Please design the removable cover that closes a 2U rack supply from below. Datum, in mm: x from the centreline, rightward from behind; y forward from the rear panel's outer face; z up from the underside of the sides' lower flanges.

- Sides: outer faces x ±211, notched up to z 5 at the rear; M3 threads at x ±197, y 30 and 290. Slides are fixed to them at z 13.8.
- Rear panel: M3 threads at x -150, -8.2 and 150, y 9.5, in tabs at z 0.
- Finger guards behind that panel: 81 wide, centred on x -82.7 and 66.3, down to z 2.4.
- Front panel: back face y 550; M3 handle screws at x ±220.5, z 2.95. Rack posts start at x ±225.

The next unit's space begins at z -1.6. The sides are sized for the handles' whole pull. Earth path: 0.1 ohm. Dry indoor air. We build 300 a year.

With another unit directly below, thickness and screw heads matter most. I use 1.2 mm 5052-H32 aluminium, cut and bent, which leaves 0.4 mm to the next unit's space along the sides. The seats for 100 degree flat heads are 0.88 mm deep, so they fit within the sheet and the nine screws lie flush.

The side lips run outside the sides with 0.3 mm of play. They reach z 5.8, which covers the notches at the rear. That leaves 8 mm below the slide fixings, so a slide centred on them can be 16 mm high.

The rear lip is in three lengths. The finger guards hang down into its height, and two 84 mm gaps clear them by 1.5 mm a side.

At the front each side lip turns outward into a tab that the handle screw clamps to the front panel. Held by these tabs alone, the front edge would sag between them. Taken as a strip hinged at the side lips, 422 mm apart, it would drop 1.3 mm under its own weight, which is 0.9 mm into the next unit's space. So two M3 x 8 flat head screws at x 0, y 385 and 510, hold the cover up to the deck, whose underside is at z 2. They halve the strip's span, which cuts its sag to a sixteenth, 0.08 mm. Behind them the sheet spans 375 mm to the rear screws and 422 mm across. As a plate held along its four edges it sags 0.3 mm there, within the 0.4 mm. I ask the deck's designer for an M3 clinch nut at each of the two places, with a 2 mm spacer glued beneath it so that it stays put when the cover comes off. A conductive conversion coat earths the cover through its seams.

CAD program (CadQuery, mm):

```python
"""Bottom cover. Here z runs up from its underside, 1.2 mm below the brief's datum."""

import math

import cadquery as cq

UP = (0, 0, 1)
DOWN = (0, 0, -1)
REAR = (0, -1, 0)
FRONT = (0, 1, 0)
HANDS = (-1, 1)
M3_CLEAR = 3.4
FLUSH_SEAT, FLUSH_HOLE, FLUSH_ANGLE = 5.6, 3.5, 100
WIDTH, DEPTH, HEIGHT = 425, 550, 88.1
MID = HEIGHT / 2
COVER_T = 1.2
COVER_PLAY, LIP, RELIEF = 0.3, 7, 1.5
EAR_X = 224.5
RAIL_X = 197
COVER_SCREW_Y = (30, 290)
COVER_HOLES = [(s * RAIL_X, y) for s in HANDS for y in COVER_SCREW_Y]
HANDLE_X = 220.5
HANDLE_BAR = 6.6
FINGER_R = 11.8
HANDLE_R = FINGER_R + HANDLE_BAR
HANDLE_WEB = 6
HANDLE_Z = (MID - 39.9, HEIGHT - HANDLE_R - FINGER_R - HANDLE_WEB / 2, MID + 39.9)
FAN_X = (-82.7, 66.3)
LIP_GAP = 84
TAB_X = (-150, sum(FAN_X) / 2, 150)
TAB_SCREW_Y = 9.5
TAB_HOLES = [(x, TAB_SCREW_Y) for x in TAB_X]
DECK_HOLES = [(0, y) for y in (385, 510)]  # keep the middle from sagging


def block(x, y, z):
    """A box between the given limits."""
    return (
        cq.Workplane("XY")
        .box(x[1] - x[0], y[1] - y[0], z[1] - z[0], centered=False)
        .translate((x[0], y[0], z[0]))
    )


def flange(corner, out, rise, width, leg, t):
    """A flange bent through 90 degrees; corner is the middle of its sharp outside edge."""
    normal = cq.Vector(*out).cross(cq.Vector(*rise))
    d = t * math.sqrt(0.5)
    return (
        cq.Workplane(cq.Plane(corner, out, normal))
        .moveTo(-2 * t, 0)
        .threePointArc((-2 * t + 2 * d, 2 * t - 2 * d), (0, 2 * t))
        .lineTo(0, leg)
        .lineTo(-t, leg)
        .lineTo(-t, 2 * t)
        .threePointArc((-2 * t + d, 2 * t - d), (-2 * t, t))
        .close()
        .extrude(width / 2, both=True)
    )


t, half = COVER_T, WIDTH / 2
rear, flat, front = -COVER_PLAY - t, half - 2.5 * t, DEPTH - 2.5 * t
ends = [-flat, *[x + s * LIP_GAP / 2 for x in FAN_X for s in HANDS], flat]

shell = (
    block((0, flat), (RELIEF, DEPTH - COVER_PLAY), (0, t))
    .union(block((flat, half - 2 * t), (RELIEF, front), (0, t)))
    .union(flange((half, (RELIEF + front) / 2, 0), (1, 0, 0), UP, front - RELIEF, LIP, t))
    .union(block((half - t, half), (front, DEPTH - 2 * t), (2 * t, LIP)))
    .union(
        flange((half - t, DEPTH, t + LIP / 2), FRONT, (1, 0, 0), LIP - 2 * t, EAR_X - half + t, t)
    )
    .union(block((half + 4, EAR_X), (DEPTH - t, DEPTH), (0, LIP)))
    .cut(
        cq.Workplane("XZ", origin=(HANDLE_X, DEPTH, HANDLE_Z[0]))
        .circle(M3_CLEAR / 2)
        .extrude(t)
    )
    .mirror("YZ", union=True)
)

for a, b in zip(ends[::2], ends[1::2]):
    shell = shell.union(block((a, b), (rear + 2 * t, RELIEF), (0, t)))
    shell = shell.union(flange(((a + b) / 2, rear, 0), REAR, UP, b - a, LIP, t))
for x in ((-half, -flat), (flat, half)):
    shell = shell.union(block(x, (rear, rear + t), (2 * t, LIP)))

# seen from below, y runs the other way
underside = cq.Workplane(cq.Plane((0, 0, 0), (1, 0, 0), DOWN))
result = (
    shell.copyWorkplane(underside)
    .pushPoints([(x, -y) for x, y in COVER_HOLES + TAB_HOLES + DECK_HOLES])
    .cskHole(FLUSH_HOLE, FLUSH_SEAT, FLUSH_ANGLE)
)
```
